- The rear axle beam of a three-wheeled feed wagon. It joins two stub axles to the frame and doesn't turn.
- Datum: the wagon's centre line at floor level.
- Above: two frame rails, each 100 mm wide, centred 420 mm to each side, with undersides 380 mm above the floor.
- At the ends: upright plates whose inner faces stand 745 mm to each side. A 70 mm spigot comes 12 mm through each, on an axis 330 mm above the floor.
- Wheels: centred 895 mm to each side, with 19.3 kN on each when laden. Allow for double over gutters.
- At least 230 mm must stay free under the beam.
- Everything around it is welded on and then painted. 30 a year.

Between the rails the bending moment is constant: 19.3 kN × (895 − 420) mm = 9.2 kNm. A square box of 120 × 120 × 10 in S355 has a section modulus of about 135 cm³ with its rounded corners, so it carries 68 MPa, and 136 MPa when a gutter doubles the load. A closed section also resists twist when one wheel drops.

Its height fits the space. The top lies against the rails at 380 mm and the underside is 260 mm above the floor. The bore is 100 mm high, so the spigots, which sit 10 mm above the beam's middle, clear its upper wall by 5 mm.

Stock section needs only two square saw cuts, at 1,490 mm, to meet both end plates.

Once those plates are welded on, the box is closed, and hot air would blow through the last seam. One 6 mm hole lets it out. It is drilled in an upright wall at half height, where vertical bending leaves no stress.

The model, in OpenSCAD:

```openscad
// Axle tube. The origin is the beam's middle, on the wagon's centre line and 320 mm above the floor; x runs to the rear and z to the wagon's right.

$fn = 96;

VENT = 6;
AXLE = [120, 120, 10];
AXLE_LONG = 1490;

eps = 0.01;

module rounded_rectangle(wide, high, r) {
    offset(r = r)
        square([wide - 2 * r, high - 2 * r], center = true);
}

// A hole from the origin, down its z.
module bore(d, depth) {
    translate([0, 0, -depth - eps])
        cylinder(d = d, h = depth + 2 * eps);
}

// A length of hollow section along z, about its middle.
module box_tube(section, length) {
    wide = section[0];
    high = section[1];
    wall = section[2];
    linear_extrude(height = length, center = true)
        difference() {
            rounded_rectangle(wide, high, 2 * wall);
            rounded_rectangle(wide - 2 * wall, high - 2 * wall, wall);
        }
}

module axle_tube() {
    difference() {
        box_tube(AXLE, AXLE_LONG);
        // at half height, where bending leaves no stress
        translate([AXLE[0] / 2, 0, 0])
            rotate([0, 90, 0])
                bore(VENT, AXLE[2]);
    }
}

axle_tube();
```
